This part joins a robot joint's output to the next link. Zero is the link's socket rim, z toward the joint; sizes in mm.

**Link:** socket 142 across, 7 deep. Twelve M6 hexagon screws already stand in it on a 126 circle, first at 8°, with captive washers 12 across and 1.6 thick. They give 10 kN each. With the joint in place, they can be reached only from the side, between z 0 and 6. Their heads must stand above the rim. An M3 locating screw enters radially at 0°, z −5.

**Joint:** bearing face at z 5.5 with a 56 recess, and twelve M6 threads on an 80 circle. A hollow shaft, 20.8 across, passes through; its head, 40 across and 3 thick, ends flush at z −7, with three M3 on a 31 circle.

Twist peaks at 433 N m and tilt at about 440 N m, both reversing. We build 2,000 a year.

The screws stand in the link before the joint arrives, so the plate must pass over their heads and then catch them. Twelve keyholes do this: 12.5 mm eyes clear the washers, and an 11° twist brings 6.6 mm slots under them. Friction then holds 12 × 10 kN × 0.15 × 63 mm = 1,130 N m, well over the 433 N m peak.

The plate is 5.4 mm thick at the slots. With the 1.6 mm washer on top, each head starts level with the rim, where a spanner reaches it. A 96 mm hub rises to the bearing and leaves that space open. The tilting load reverses, so the hub's root has a 3 mm radius against fatigue.

The bearing's screws sit in counterbores, sunk below the plate's face, and a 1.5 mm high spigot centres the flange. A notch in the rim takes the locating screw.

All main faces are round, so it is turned from 6061-T6, then the keyholes are milled.

The model, in CadQuery:

```python
"""Large output flange."""

import math
import cadquery as cq

CLEARANCE = {2: 2.4, 2.5: 2.9, 3: 3.4, 4: 4.5, 5: 5.5, 6: 6.6, 8: 9, 10: 11}
COUNTERBORE = {2.5: 5, 3: 6, 4: 8, 5: 10, 6: 11}
WASHER = {3: (7, 0.5), 4: (9, 0.8), 6: (12, 1.6)}  # ISO 10673, captive on its screw: outside, thickness
SLIP = 0.04  # play of a spigot in its bore
PLAY = 0.12  # of a keyhole plate in its socket, in which it has to turn
EDGE, LEAD = 0.3, 0.5  # broken edge, lead-in
NOTCH_WIDE, NOTCH_DEEP = 3.1, 2.6

# port
socket, deep, pcd, count, port_m = 142, 7, 126, 12, 6
eye, twist, phase = 12.5, 11, 8

# tail
inner = 20
head, head_thick, head_pcd, head_screw = 40, 3, 31, 3

# drive
seam, main_flange = 14, 8
hub, hub_root, nose = 96, 3, 56
flange_pcd, flange_screw = 80, 6

FLANGE_COUNT = 12
HEAD_COUNT = 3
PILOT = 1.5  # height of the small centring spigots


def polar(r, angle):
    return r * math.cos(math.radians(angle)), r * math.sin(math.radians(angle))


keyhole_land = -WASHER[port_m][1]  # the height of the face on which the washers bear
flange_neck = pcd - eye - 3  # ends short of the keyholes' eyes
back = seam - main_flange - 0.5

bore_r = (inner + 1) / 2
head_r = head / 2
rim_r = (socket - PLAY) / 2
neck_r = flange_neck / 2
hub_r = hub / 2
nose_r = (nose - SLIP) / 2

# z = 0 at the socket's rim. The flange carries the arm's tilting moment, to and fro, so the root of its hub is rounded.
part = (
    cq.Workplane("XZ")
    .moveTo(bore_r, head_thick - deep)
    .lineTo(head_r, head_thick - deep)
    .lineTo(head_r, -deep + EDGE)
    .lineTo(head_r + EDGE, -deep)
    .lineTo(rim_r - LEAD, -deep)
    .lineTo(rim_r, -deep + LEAD)
    .lineTo(rim_r, keyhole_land - EDGE)
    .lineTo(rim_r - EDGE, keyhole_land)
    .lineTo(neck_r, keyhole_land)
    .lineTo(neck_r, 0)
    .lineTo(hub_r + hub_root, 0)
    .tangentArcPoint((hub_r, hub_root), relative=False)
    .lineTo(hub_r, back - EDGE)
    .lineTo(hub_r - EDGE, back)
    .lineTo(nose_r, back)
    .lineTo(nose_r, back + PILOT - EDGE)
    .lineTo(nose_r - EDGE, back + PILOT)
    .lineTo(bore_r + EDGE, back + PILOT)
    .lineTo(bore_r, back + PILOT - EDGE)
    .close()
    .revolve(360, (0, 0, 0), (0, 1, 0))
)

# keyholes: a curved slot that ends in the eye
r, half = pcd / 2, CLEARANCE[port_m] / 2
keyhole = (
    cq.Workplane("XY")
    .moveTo(r + half, 0)
    .threePointArc(polar(r + half, twist / 2), polar(r + half, twist))
    .lineTo(*polar(r - half, twist))
    .threePointArc(polar(r - half, twist / 2), (r - half, 0))
    .threePointArc((r, -half), (r + half, 0))
    .close()
    .extrude(-deep)
    .union(cq.Workplane("XY").moveTo(*polar(r, twist)).circle(eye / 2).extrude(-deep))
)
for k in range(count):
    part = part.cut(keyhole.rotate((0, 0, 0), (0, 0, 1), phase + k * 360 / count))

notch = (
    cq.Workplane("XY")
    .center(socket / 2, 0)
    .slot2D(2 * NOTCH_DEEP + NOTCH_WIDE, NOTCH_WIDE)
    .extrude(-deep)
)
part = part.cut(notch)

# screw holes, from the face in the socket
front = cq.Workplane(cq.Plane(origin=(0, 0, -deep), xDir=(1, 0, 0), normal=(0, 0, -1)))
part = (
    part.copyWorkplane(front)
    .polarArray(flange_pcd / 2, 0, 360, FLANGE_COUNT)
    .cboreHole(CLEARANCE[flange_screw], COUNTERBORE[flange_screw], flange_screw + 0.3)
    .copyWorkplane(front)
    .polarArray(head_pcd / 2, 0, 360, HEAD_COUNT)
    .hole(head_screw)
)

result = part
```
